Two thin aluminium covers, 2 and 3 mm thick, meet at a seam across a robot's hull. Each is screwed down only along its sides there, at points 370 mm apart, while a foam gasket under the seam edge pushes up with about 0.5 N per mm of length. Please design a stiffener that keeps either cover's edge down on the foam. It goes underneath, in an opening 350 mm wide between the side ledges. A cross ledge reaches 15 mm from the seam under the thicker cover and 22 mm under the thinner one, and the stiffener must clear it. No screw heads or weld marks may show on top, and the sheet must stay flat. Rain may reach it. Fifty a year.

Stiffness decides this part. A standard 25 × 25 × 3 mm angle in 6061-T6 has a second moment of about 8,200 mm⁴. Over 370 mm, under 0.5 N/mm, it sags 5 × 0.5 × 370⁴ / (384 × 69,000 × 8,200) = 0.2 mm. The foam can follow that. The 2 mm sheet alone would lift off it.

The angle is sawn to 346 mm, which leaves 2 mm at each end of the opening. It needs no other machining. One leg lies flat against the cover and gives 25 mm of width for structural adhesive. Glue leaves the top face unmarked, and unlike a weld it doesn't pull thin sheet out of flat. The other leg hangs down 25 mm from the seam, which clears the cross ledge by 10 mm under one cover and 3 mm under the other. Both covers take the same piece, turned round.

The model, in build123d:

```python
"""Cover rib, drawn upside down: the face at z = 0 is glued to the cover, and the hanging leg points up. The face at y = 0 looks toward the seam, 25 mm away."""

from build123d import *

HULL_X = 200
SIDE_T = 5
INSIDE_X = HULL_X - SIDE_T
LEDGE_W = 20
OPENING_X = INSIDE_X - LEDGE_W
RIB = 25
RIB_T = 3


def outline(*corners, plane=Plane.XY):
    """A sketch through corners (x, y), or (x, y, radius) where they are rounded."""
    with BuildSketch() as sketch:
        with BuildLine():
            Polyline([c[:2] for c in corners], close=True)
        make_face()
        for x, y, radius in (c for c in corners if len(c) == 3):
            fillet(sketch.vertices().sort_by_distance((x, y, 0))[0], radius)
    return plane * sketch.sketch


def plate(thickness, *corners, plane=Plane.XY, mode=Mode.ADD):
    extrude(outline(*corners, plane=plane), thickness, dir=plane.z_dir, mode=mode)


length = 2 * (OPENING_X - 2)
with BuildPart() as piece:
    plate(length, (0, 0), (RIB, 0), (RIB, RIB_T), (RIB_T, RIB_T), (RIB_T, RIB), (0, RIB), plane=Plane.YZ.offset(-length / 2))

result = piece.part
```
